A robot's head, about 0.8 kg, turns 45° each way on this part, which also leads its wiring through the neck. Heights are from the top of the plate that holds the neck bearing: the bearing, 25 mm bore, lies at z = 0 to 7; a gear wheel with a 25 mm bore sits on it up to z = 26 and drives the part with at most 0.82 N·m, and a lug on it stops the head at 50° if a hand turns it further; the head's carrier rests at z = 72 and has a 20 mm bore and a 32 mm outside. Five 2.4 mm leads pass inside, their plugs one at a time, and need an 11 mm way. A hand may push the head sideways with 20 N at z = 128, up to 85 mm off the axis. Build 2,000 a year, for indoor use.

Every interface is round and on one axis, so the column is turned from 6061 aluminium and drilled through at 12 mm for the plugs. Both ends of the bore are rounded by 1 mm: the leads twist in it as the head turns, and would chafe on a sharp edge at the lower end, where nothing else guards them. The cross holes are deburred where they enter the bore.

A 25 mm journal carries bearing and wheel. A 30 mm shoulder at z = 26 rests on the wheel's hub, and so on the bearing's inner ring. A circlip in a groove below the bearing keeps the column from being lifted out.

A 3 mm pin at z = 23 takes the torque. This is greatest when a hand pushes the head against its stop: 20 N × 85 mm = 1.7 N·m, and 1.7 N·m / 12.5 mm = 136 N, or 19 MPa in the pin. At the top a 20 mm stub, 11 mm long, centres the carrier, and two M3 screws at z = 79 hold it.

Strength is ample. At those screw holes, 20 N × 49 mm on about 530 mm³ gives 2 MPa. The bore and the bearing set the sizes.

The part in FreeCAD (millimetres):

```python
"""Neck column."""

import FreeCAD as App
import Part
from FreeCAD import Vector

COLUMN_D = 30
COLUMN_BORE = 12
BORE_EDGE_R = 1
COLUMN_SHOULDER = 26
COLUMN_TOP = 72
COLUMN_PIN_Z = 23
JOURNAL_D = 25
STUB_D = 20
STUB_L = 11
STUB_SCREW_Z = 79
X = Vector(1, 0, 0)


def rod(start, way, diameter, length):
    """A round bar from a point."""
    return Part.makeCylinder(diameter / 2, length, start, way)


def clearance(at, way, diameter, length):
    return rod(at - way * length, way, diameter, 2 * length)


def revolved(outline):
    points = [Vector(r, 0, z) for r, z in outline]
    face = Part.Face(Part.makePolygon(points + points[:1]))
    return face.revolve(Vector(0, 0, 0), Vector(0, 0, 1), 360)


_j, _c, _s, _b, _top = JOURNAL_D / 2, COLUMN_D / 2, STUB_D / 2 - 0.02, COLUMN_BORE / 2, COLUMN_TOP + STUB_L
COLUMN_OUTLINE = [(_b, -3.7), (_j - 0.5, -3.7), (_j, -3.2), (_j, -1.5), (11.95, -1.5), (11.95, -0.2), (_j, -0.2), (_j, COLUMN_SHOULDER), (_c, COLUMN_SHOULDER), (_c, COLUMN_TOP), (_s, COLUMN_TOP), (_s, _top - 0.6), (_s - 0.6, _top), (_b, _top)]

column = revolved(COLUMN_OUTLINE)
bore_edges = [e for e in column.Edges if isinstance(e.Curve, Part.Circle) and e.Curve.Radius < _b + 0.1]
column = column.makeFillet(BORE_EDGE_R, bore_edges)  # both ends of the bore, for the leads
column = column.cut(rod(Vector(0, 0, COLUMN_PIN_Z), X, 3, COLUMN_D))
column = column.cut(clearance(Vector(0, 0, STUB_SCREW_Z), X, 3, COLUMN_D))  # deburred where they enter the bore

result = column
Part.show(result)
```
